Two flat steel arms of a fibre stripper turn on this pin. Any looseness shifts the two halves of a 0.14 mm hole. Heights are from the plane where the arms meet.

- Upper arm: 2.5 mm thick, 6 mm bore with a 0.1 mm chamfer at the top; the pin must stay tight in it.
- Lower arm: 2.5 mm thick, bore 6 H6 with a 0.1 mm chamfer at the top; it must turn with 0.005 to 0.02 mm of play.
- A screw, M4 × 0.5, enters from below and reaches 1.5 mm above the plane. It must clamp the arms through a spring, never against the pin.
- Side load: 510 N.
- Damp air; no coating may alter the running fit.
- Quantity: 50,000 a year.

The running fit decides the material. Stainless steel 420 can be hardened and ground, and needs no blackening. The pin is turned and tapped from bar, hardened to about 45 HRC, then ground.

The journal is 5.988 mm +0.005/0, which gives 0.007 to 0.020 mm of play in an H6 bore. Above the plane it steps up to a 6.02 mm seat, 0.02 mm tight in the upper arm. The step starts 0.2 mm above the plane, so the tight part cannot touch the lower arm. A 10.3 mm head, 1.7 mm high, sets the depth.

The pin ends 2.2 mm below the plane, 0.3 mm inside the lower arm, so the screw's pull goes to the arms. About 1.9 mm of journal bears: 510 / (6 × 1.9) = 45 MPa.

The thread is 5.05 mm deep and the drilling 5.8 mm, which leaves room under the tap and 0.6 mm of steel below the head's face. The hole must be finished with a flat-bottomed drill: an ordinary 118° point reaches 1.05 mm deeper and would break through the head. The wall round the thread is 1 mm.

The model, in CadQuery:

```python
"""Pivot pin. The blades meet at z = 0; it is tapped from behind."""

import cadquery as cq

ARM_T = 2.5
PIVOT_HEAD_D, PIN_HEAD_H, PIN_CHAMFER = 10.3, 1.7, 0.4
BORE, PIN_PLAY, PIN_PRESS = 6, 0.012, 0.02  # ground and oiled; more than 0.02 of play would shift the halves of the small hole
PIN_SHORT, PIN_LEAD, PIN_STEP = 0.3, 0.2, 0.2  # the pin ends short of the back, and its press seat starts inside the front arm
PIVOT_M = 4
PIVOT_PITCH = 0.5
PIN_SINK_D, PIN_TAP_DEPTH, PIN_DRILL_DEPTH = 4.4, 5.05, 5.8  # the countersink takes the screw's plain neck
PIN_END, PIN_TOP = PIN_SHORT - ARM_T, ARM_T + PIN_HEAD_H


def turned(profile):
    """A round piece about z from its half section (r, z)."""
    return cq.Workplane("XZ").polyline(profile).close().revolve(360, (0, 0, 0), (0, 1, 0))


def pin_shank():
    """Half section of the pin's ground faces: the journal for the rear arm, the seat that is pressed into the front arm, and the head's underside."""
    journal, seat = (BORE - PIN_PLAY) / 2, (BORE + PIN_PRESS) / 2
    return [(journal, PIN_END + PIN_LEAD), (journal, PIN_STEP), (seat, 2 * PIN_STEP), (seat, ARM_T), (PIVOT_HEAD_D / 2, ARM_T)]


head, shank = PIVOT_HEAD_D / 2, pin_shank()
pin = (
    turned([(0, PIN_END), (shank[0][0] - PIN_LEAD, PIN_END), *shank, (head, PIN_TOP - PIN_CHAMFER), (head - PIN_CHAMFER, PIN_TOP), (0, PIN_TOP)])
    .faces("<Z").workplane()
    .hole(PIVOT_M - PIVOT_PITCH, PIN_DRILL_DEPTH)
    .faces("<Z").workplane()
    .cskHole(PIVOT_M, PIN_SINK_D, 90, PIN_TAP_DEPTH)
)

result = pin
```
